- A robot's battery is drawn up from below; this part is the stop above it.
- Datum: the battery's centre in plan, heights from the floor.
- Battery: 170 wide, 102 long, top at 118.5. Its left 30 mm is a lower step with sockets, whose leads loop upward.
- A foam pad, 100 wide, 60 long and 5 thick, goes between battery and keeper, pressed to 3.5 mm.
- Two bridges, one ahead and one behind, have level tops at 104 and M4 threads 35 either side of the middle, 98 from the centre. The rear top begins 87 from the centre, the front one 53.
- An electronics tray lies above, underside at 129.
- Load: 100 N upward through the pad, jolts included.
- 1,500 a year, indoors.

The pad needs a face at 122 mm, while both bridges end at 104. A low hat spans them: a level top, two short legs and two feet, folded from 2 mm S235 and zinc plated. Laser and brake need no dedicated tool.

The top is 100 mm wide, the same as the pad. Its left edge ends 5 mm before the battery's step, so the leads can rise beside it. The hat's upper face is at 124 mm, 5 mm under the tray.

Over a span of about 170 mm, with the load spread over the pad's 60 mm, the bending moment is 3.5 N m and the stress 3,500 / (100 × 2² / 6) = 52 MPa. The top bows by less than 1 mm, within the pad's 1.5 mm of squeeze. Each foot has two 4.5 mm holes, reached from above before the tray goes on.

The part in CadQuery (millimetres):

```python
"""Battery keeper. A low hat from bridge to bridge; the battery is drawn up against it from below. z = 0 is the underside of its top, 122 above the floor."""

import cadquery as cq

CLEAR = {3: 3.4, 4: 4.5, 5: 5.5, 6: 6.6}  # ISO 273 medium
PLATE_Z = 37
CASTER_H = 100
BRIDGE_T = 4
BRIDGE_Y = (87, 161)
SHELF_TOP = CASTER_H + BRIDGE_T
BATTERY = (170, 102, 78)
BAY_T = 2
PAD = (100, 60, 5)
PAD_FITTED = 3.5
BATTERY_Z, KEEPER_SCREWS = PLATE_Z + PAD_FITTED, [(x, BRIDGE_Y[0] + 11) for x in (-35, 35)]
KEEPER_Z = BATTERY_Z + BATTERY[2] + PAD_FITTED


def both_ends(places):
    return [*places, *((-x, -y) for x, y in places)]


x, y, drop = PAD[0] / 2, BRIDGE_Y[0] - 2 * BAY_T, SHELF_TOP - KEEPER_Z
t, foot = BAY_T, 19

# Half of the hat's section, bent at an inner radius of t
keeper = (
    cq.Workplane("YZ")
    .lineTo(y, 0)
    .tangentArcPoint((y + t, -t), relative=False)
    .lineTo(y + t, drop + 2 * t)
    .tangentArcPoint((y + 3 * t, drop), relative=False)
    .lineTo(y + 2 * t + foot, drop)
    .lineTo(y + 2 * t + foot, drop + t)
    .lineTo(y + 3 * t, drop + t)
    .tangentArcPoint((y + 2 * t, drop + 2 * t), relative=False)
    .lineTo(y + 2 * t, -t)
    .tangentArcPoint((y, t), relative=False)
    .lineTo(0, t)
    .close()
    .extrude(x, both=True)
    .mirror("XZ", union=True)
)

screw_holes = (
    cq.Workplane("XY")
    .pushPoints(both_ends(KEEPER_SCREWS))
    .circle(CLEAR[4] / 2)
    .extrude(drop)
)

result = keeper.cut(screw_holes)
```
